Design the carrier that moves a robotic mower's blade motor up and down by 35 mm. Datum: the blade's axis, with z=0 under the blade.

The motor is 60 mm across and 96 long, weighs 1.1 kg and stands on its face at z=17.5. The face has a pilot 22 × 2 and four M4 threads on a 34 mm circle, the first at 45°. Below it the blade's hub, 42 mm across, turns at 2,800 rpm between z=2 and 10, and a boss on it, 16 mm across, reaches up to z=14.5. Grass and water must not reach the shaft.

The carrier slides in a 70.3 mm bore, z=60 to 73 at the lowest setting, where a rubber ring wipes it. There it must land on a sleeve's end at z=107. At the highest it meets two ribs at z=110, 36.5 to 46.5 mm out on ±x. A fixed key, 3.8 wide, stands 37 to 51 mm out on +y. A side clamp presses with 100 N. The user moves it by hand from below. Yearly need: 12,000.

The sliding face has to be round and free of seams, or the rubber ring leaks. So the cup is injection moulded along its axis, parted under its flange, and its guide is then turned to 70.0 mm. Glass-filled nylon stays stiff under the clamp and carries the motor's screws.

The wall is about 2.7 mm at the top and 3.7 at the bottom, because the inside has 0.6° of draft. The motor stands on a 3.5 mm floor, 2.5 mm inside the lip, and an O-ring in a groove there seals round its screws.

Under the floor a lip reaches down to z=9, outside the hub and 1.2 mm clear of it. The two overlap by 1 mm and make grass turn a corner before it can reach the shaft. They do not keep water out: spray can pass the open gap. So a rubber V-ring for a 16 mm shaft turns with the hub, and its lip runs, greased, on a stainless steel disc under the floor. The disc is 43 mm across and 0.5 thick, with an 18 mm hole. The motor's screws clamp it in a recess 1 mm deep, bedded in sealant so that no water creeps behind it or up the screws' holes. Its face then lies at z=14.5, 4.5 mm above the hub, which is the V-ring's fitted width. The lip needs a space 25 mm across, and the screws' 7.6 mm button heads leave it 26.4. The hub's boss, 16 mm across from z=10 to 14.5, carries the ring. The lip wears in time, so the motor must also have a sealed bearing at this end.

The flange is 86 mm across, from z=107 to 110, so both stops meet it directly. A 4 mm slot in it runs on the key and takes the motor's reaction. A shallow groove between z=18 and 26 gives the fingers a hold.

The model, in CadQuery:

```python
"""Cutter cup."""

import math
import cadquery as cq

CUP_D, CUP_Z, CUP_L, CUP_FLOOR, CUP_PCD = 70, 14, 93, 3.5, 34
CUP_RECESS = 1  # depth under the floor, for the steel disc on which the hub's V-ring runs
CUP_FLANGE, CUP_RIM, CUP_GRIP = (8, 3), 8, (18, 26, 1.2)  # width and thickness of the flange, the rim over it, and start, end and depth of the finger groove


def tan(angle):
    return math.tan(math.radians(angle))


def cup_guide():
    """The turned face (radius, z) on which the O-ring slides, from its lead-in past the finger groove to the flange."""
    r, (start, end, deep) = CUP_D / 2, CUP_GRIP
    return [(r - 1, CUP_Z), (r, CUP_Z + 2.5), (r, start), (r - deep, start + 3), (r - deep, end - 2), (r, end), (r, CUP_Z + CUP_L)]


r, top, (wide, thick) = CUP_D / 2, CUP_Z + CUP_L, CUP_FLANGE
floor, rim = CUP_Z + CUP_FLOOR, top + thick + CUP_RIM
bore, room = 22.1 / 2, (CUP_D - 5.4) / 2

outside = [(bore, CUP_Z + CUP_RECESS), (21.8, CUP_Z + CUP_RECESS), (22.2, 9), (24.2, 9), (24.6, CUP_Z), *cup_guide(),
           (r + wide, top), (r + wide - 0.1, top + thick), (r + 0.1, top + thick), (r, rim)]
inside = [(room, rim), (room - (rim - floor) * tan(0.6), floor),
          (25.4, floor), (25.4, floor - 1.55), (22.8, floor - 1.55), (22.8, floor),  # for an O-ring 46 x 2 round the motor's screws
          (bore, floor)]
cup = cq.Workplane("XZ").polyline(outside + inside).close().revolve(360, (0, 0), (0, 1))

screws = cq.Workplane("XY", origin=(0, 0, CUP_Z)).polarArray(CUP_PCD / 2, 45, 360, 4).circle(4.5 / 2).extrude(5)
cup = cup.cut(screws)

key = cq.Workplane("XY").box(4, 8.4, 5, centered=(True, False, False)).translate((0, r + 1.6, top - 1))
cup = cup.cut(key)  # runs on the fixed key

result = cup
```
